Fixed drum of a left hip drive, worn outdoors (IP54). Datum: hip axis; angles from rearward toward up; z outward from the drive's inner face, 6.5 mm inward of this part.

- **Gear unit:** 58 mm foot on z 9, six M3 threads on radius 26. A 70 mm rotor turns above z 17.
- **Output arm:** below z 6. Its 21 mm wide tab hangs at 270 degrees and must stop 130 forward and 45 back, against 21 N m. Past radius 42 the tab slants outward beside the drum's wall, up to z 26.5. A 42 mm lip seal, 2.2 high, surrounds its hub up to z 9.
- **Cover:** 80.3 mm spigot with O-ring, z 20.5 to 24; M2 threads on radius 37.7 at 40, 140, 220 and 320 degrees.
- **Bracket:** on z 6.5; M4 screws at (-15, 46.5), (-1, 54.5), (13, 46.5), the middle one with a 7.9 mm spigot. It carries 24 N m.
- **Sensors:** two on radius 32, at 270 ± 25.7 degrees, close to the arm; board screws M2, radius 36.4, ± 31.
- **Lead guide:** M2 at z 17.4, radius 37.6, 52 and 128 degrees.
- **Cable:** M8 x 1 gland, from behind.

2,000 a year.

A closed drum with a neck, lugs and bosses is a die casting in A380. Its seats are then milled from both sides, and it is painted.

The floor is 3.1 mm thick. Twelve screw holes pass through it, for the gear unit, the cover and the sensor board, so IP54 needs sealant: under the heads of the gear unit's and the cover's screws, and on the threads of the sensor board's two, whose heads lie inside the drum. The wall is 2.8 mm at the floor and thins to about 1.7 mm at the machined cover seat. That seat has a 30 degree lead-in, so the O-ring isn't cut as it enters.

Two 5 mm stop pins are pressed into lugs 8.5 mm deep, on radius 34.5 at 118 and 337 degrees. The arm meets them 32 mm out, so 21 N m gives about 660 N.

The neck rises above the drum, with three M4 threads 11 mm deep and an 8 mm recess that locates the bracket. Cores from the inner face lighten it. Two wells thin the floor to 1.9 mm, which brings the sensors close to the arm. The gland's boss lies on a chord, so the cable's cores run on under the rotor without a sharp bend.

CAD program (build123d, mm):

```python
"""Drive housing left."""

from functools import cache
from math import acos, asin, cos, degrees, radians, sin, tan
from build123d import *

FLEX, EXTEND = 130, 45              # hip range
DRAFT = 1.5
PRESS = -0.02
DRUM_R, FLOOR_Z, FLOOR_TOP, SEAM_Z, REGISTER_Z, REGISTER_D = 42, 6.5, 9.6, 24, 20.5, 80.4
NECK_Z, NECK_THREAD, TONGUE_D = 22, 11, 8
NECK_FOOT = [(-24, 25), (20.5, 25), (20.5, 56.5, 6), (-3, 61, 50), (-27, 56.5, 6)]
NECK_FACE = [(-19.5, 25), (19.5, 25), (19.5, 56, 6), (0, 60.5, 40), (-19.5, 56, 6)]
NECK_SCREWS = [(-15, 46.5), (-1, 54.5), (13, 46.5)]      # the middle one has the recess for the bracket's spigot
NECK_CORES = [(-1, 45.8, 17, 5.4, 12), (-13, 53.6, 13, 4.4, 12), (10.5, 53.4, 11, 4.2, 12), (-20, 41, 4.6, 6.5, 7)]
COVER_SCREW_R, COVER_SCREW_Z, COVER_THREAD, COVER_SCREWS = 37.7, 9, 5.4, (40, 140, 220, 320)
INLET_HEADING, INLET_ASIDE, INLET_FACE, INLET_Z, INLET_L, INLET_BOSS = 18, 30.5, 37.5, 14, 19, (14, 13, 14.5)
GLAND = (8, 1, 6)
STOP_R, STOP_D, STOP_Z, STOP_TOP, COVER_HEAD_D = 34.5, 5, 3, 15, 5.2
POLE_PAIRS, SENSOR_ANGLE, SENSOR_R, SENSOR_Z, SENSOR_WELL_Z = 14, 270, 32, 10, 8.4
SENSOR_SPREAD = 360 / POLE_PAIRS                         # the rotor's stray field is alike at both Hall sensors, and drops out of their difference
SENSOR_SCREW_R = 36.4
SENSOR_SCREW_SPREAD = 31
SEAL_D = 42
LEAD_IN, LEAD_IN_ANGLE, CHAMFER = 0.4, 30, 0.3           # where a seal or a pilot is pushed in; on the mouths of pressed pieces
OUT_BEARING_Z = 9
FLANGE_D = 58
FLANGE_SCREW_R = 26
FLANGE_SEAT_D = FLANGE_D + 0.06
GUIDE_ANGLE = 90
GUIDE_Z = 17.4
GUIDE_SCREW_R = 37.6
GUIDE_SCREWS = (-38, 38)
ARM_Z = 1.8
TAB_W = 21
ARM_DRAFT = 3
TAP_DRILL = {2: 1.6, 3: 2.5, 4: 3.3}
PITCH = {2: 0.4, 3: 0.5, 4: 0.7}
CLEARANCE = {2: 2.4, 3: 3.4, 4: 4.5}
SUNK_HEAD = {2: 4.48, 3: 6.72, 4: 8.96}                  # ISO 10642
DOWN = (180, 0, 0)


def polar(r, angle, centre=(0, 0)):
    return centre[0] + r * cos(radians(angle)), centre[1] + r * sin(radians(angle))


def rounded(points):
    """The corners of a polygon; one given as (x, y, radius) becomes the start, middle and end of its arc."""
    corners = []
    for k, (x, y, *radius) in enumerate(points):
        here = Vector(x, y)
        if not radius:
            corners.append([here])
            continue
        back, on = ((Vector(*points[n % len(points)][:2]) - here).normalized() for n in (k - 1, k + 1))
        half = acos(back.dot(on)) / 2
        reach, depth = radius[0] / tan(half), radius[0] / sin(half) - radius[0]
        corners.append([here + back * reach, here + (back + on).normalized() * depth, here + on * reach])
    return corners


def closed(runs):
    """The face inside a ring of points and three-point arcs."""
    edges = []
    for run, following in zip(runs, runs[1:] + runs[:1]):
        if len(run) == 3:
            edges.append(Edge.make_three_point_arc(*run))
        if (Vector(following[0]) - Vector(run[-1])).length > 1e-6:
            edges.append(Edge.make_line(run[-1], following[0]))
    face = Face(Wire(edges))
    return face if face.normal_at().Z > 0 else -face


def outline(points, z=0):
    return Pos(0, 0, z) * closed(rounded(points))


def oblong(x, y, w, h, r=0):
    return [(x + i * w / 2, y + j * h / 2, *([r] if r else [])) for i, j in ((-1, -1), (1, -1), (1, 1), (-1, 1))]


def turned(profile):
    """The solid of a half section (radius, height) about z."""
    return Solid.revolve(Plane.XZ * outline(profile), 360, Axis.Z)


def peg(d, z0, z1, draft=0):
    """A round post that is d across at z0 and narrows toward z1."""
    return turned([(0, z0), (d / 2, z0), (d / 2 - abs(z1 - z0) * tan(radians(draft)), z1), (0, z1)])


def drafted(face, height, draft=DRAFT):
    """A level face drawn up or down by height; its sides lean in by draft."""
    face = face if height > 0 else -face
    return Solid.extrude_taper(face, (0, 0, height), draft) if draft else Solid.extrude(face, (0, 0, height))


def tap_hole(size, depth):
    """A blind tapped hole from z = 0 down, with the tap drill's run-on."""
    core, end = TAP_DRILL[size] / 2, -depth - 2 * PITCH[size]
    return turned([(0, 0), (size / 2, 0), (size / 2, -depth), (core, -depth), (core, end), (0, end)])


def sunk_hole(size, depth, under=0):
    """A clearance hole from z = 0 down for a countersunk screw whose head lies so far under the face."""
    head, shank = SUNK_HEAD[size] / 2, CLEARANCE[size] / 2
    return turned([(0, 0), (head + under, 0), (shank, shank - head - under), (shank, -depth), (0, -depth)])


def mouth(d, width=CHAMFER, angle=45):
    """The chamfer on a hole that runs from z = 0 down; the angle is taken from the axis."""
    depth = width / tan(radians(angle))
    return turned([(0, 0), (d / 2 + width, 0), (d / 2, -depth), (0, -depth)])


def cut(tool, *places):
    with Locations(*(places or [(0, 0, 0)])):
        add(tool, mode=Mode.SUBTRACT)


def ring_of(r, angles, z=0, turn=(0, 0, 0)):
    return [Location((*polar(r, angle), z), turn) for angle in angles]


def stop_angles():
    """Where the two pins stand that the arm's flanks meet."""
    beside = degrees(asin((TAB_W / 2 - (STOP_Z + 0.4 - ARM_Z) * tan(radians(ARM_DRAFT)) + STOP_D / 2) / STOP_R))
    return 270 - FLEX - beside, 270 + EXTEND + beside


def neck_cores():
    pockets = [drafted(outline(oblong(x, y, w, h, 1.9), FLOOR_Z), deep, 3) for x, y, w, h, deep in NECK_CORES]
    return pockets + [Pos(x, y) * peg(2.9, FLOOR_Z, FLOOR_Z + 7, 2) for x, y in NECK_SCREWS]


def inlet_core():
    """A side core hollows the gland's boss, and leaves stock for the tap drill."""
    return Rot(0, 0, INLET_HEADING) * Location((INLET_FACE, INLET_ASIDE, INLET_Z - 0.2), (0, 90, 0)) * peg(GLAND[0] + 0.5, 25, 4 - INLET_L, 2.5)


@cache
def housing_casting():
    """The left drive's housing as it leaves the die, with stock on its rim and bores."""
    def wall_lug(angle, reach, half, top):
        return Rot(0, 0, angle) * drafted(outline([(41.5, -half - 1.5), (41.5, half + 1.5), (reach, half, half - 0.4), (reach, -half, half - 0.4)], FLOOR_TOP), top - FLOOR_TOP)

    rim, (long, wide, high) = SEAM_Z + 0.5, INLET_BOSS
    with BuildPart() as room:
        add(peg(78.8, FLOOR_TOP, rim, -2))
        for angle in COVER_SCREWS:
            cut(wall_lug(angle, 35.3, 2.6, REGISTER_Z + 0.4))
        for angle in stop_angles():
            cut(wall_lug(angle, 30, 4.6, STOP_TOP))
        for angle in GUIDE_SCREWS:
            cut(wall_lug(GUIDE_ANGLE + angle, 35.3, 2.6, GUIDE_Z))
        for way in (-1, 1):
            cut(wall_lug(SENSOR_ANGLE + way * SENSOR_SCREW_SPREAD, 34.4, 2.2, SENSOR_Z))
            add(Rot(0, 0, SENSOR_ANGLE + way * SENSOR_SPREAD) * drafted(outline(oblong(SENSOR_R, 0, 4.2, 4.6, 0.8), FLOOR_TOP), SENSOR_WELL_Z - FLOOR_TOP, 3))
    with BuildPart() as housing:
        loft([outline(NECK_FOOT, FLOOR_Z), outline(NECK_FACE, NECK_Z)], ruled=True)
        fillet(housing.edges().group_by(Axis.Z)[-1].filter_by(lambda e: e.center().Y > 26), 2.5)
        add(peg(2 * DRUM_R + 0.6, FLOOR_Z, rim, DRAFT))
        add(Rot(0, 0, INLET_HEADING) * drafted(outline(oblong(INLET_FACE - long / 2, INLET_ASIDE, long, wide, 1), FLOOR_Z), high))
        cut(room.part)
        cut(peg(SEAL_D - 1.2, FLOOR_Z, FLOOR_TOP, -4))
        cut([*neck_cores(), inlet_core()])
    return housing.part


@cache
def make_drive_housing_left():
    with BuildPart() as housing:
        add(housing_casting())
        cut(peg(90, SEAM_Z, SEAM_Z + 1))
        cut(peg(REGISTER_D, REGISTER_Z, SEAM_Z))
        cut(mouth(REGISTER_D, LEAD_IN, LEAD_IN_ANGLE), (0, 0, SEAM_Z))
        cut(peg(FLANGE_SEAT_D, OUT_BEARING_Z, FLOOR_TOP))
        cut(peg(SEAL_D, FLOOR_Z, FLOOR_TOP))
        cut(mouth(SEAL_D), Location((0, 0, FLOOR_Z), DOWN))
        cut(sunk_hole(3, 4, 0.1), *ring_of(FLANGE_SCREW_R, range(0, 360, 60), FLOOR_Z, DOWN))
        cut(peg(CLEARANCE[2], FLOOR_Z, SEAM_Z), *ring_of(COVER_SCREW_R, COVER_SCREWS))
        cut(peg(COVER_HEAD_D, FLOOR_Z, COVER_SCREW_Z), *ring_of(COVER_SCREW_R, COVER_SCREWS))
        cut(peg(STOP_D + PRESS, FLOOR_Z, STOP_TOP), *ring_of(STOP_R, stop_angles()))
        cut(peg(2, FLOOR_Z, SENSOR_Z), *ring_of(SENSOR_SCREW_R, (SENSOR_ANGLE - SENSOR_SCREW_SPREAD, SENSOR_ANGLE + SENSOR_SCREW_SPREAD)))
        cut(tap_hole(2, COVER_THREAD), *ring_of(GUIDE_SCREW_R, [GUIDE_ANGLE + angle for angle in GUIDE_SCREWS], GUIDE_Z))
        cut(tap_hole(4, NECK_THREAD), *[Location((x, y, FLOOR_Z), DOWN) for x, y in NECK_SCREWS])
        cut(peg(TONGUE_D, FLOOR_Z, FLOOR_Z + 2), NECK_SCREWS[1])
        cut([peg(GLAND[0], -GLAND[2] - 1.5 * GLAND[1], 2), peg(GLAND[0] - GLAND[1], -INLET_L, 0)], drum_inlet())
    return housing.part


def drum_inlet():
    """The face of the gland's boss; z points out."""
    along = INLET_FACE - (INLET_Z - FLOOR_Z) * tan(radians(DRAFT))
    return Rot(0, 0, INLET_HEADING) * Location((along, INLET_ASIDE, INLET_Z), (0, 90 - DRAFT, 0))


result = make_drive_housing_left()
```
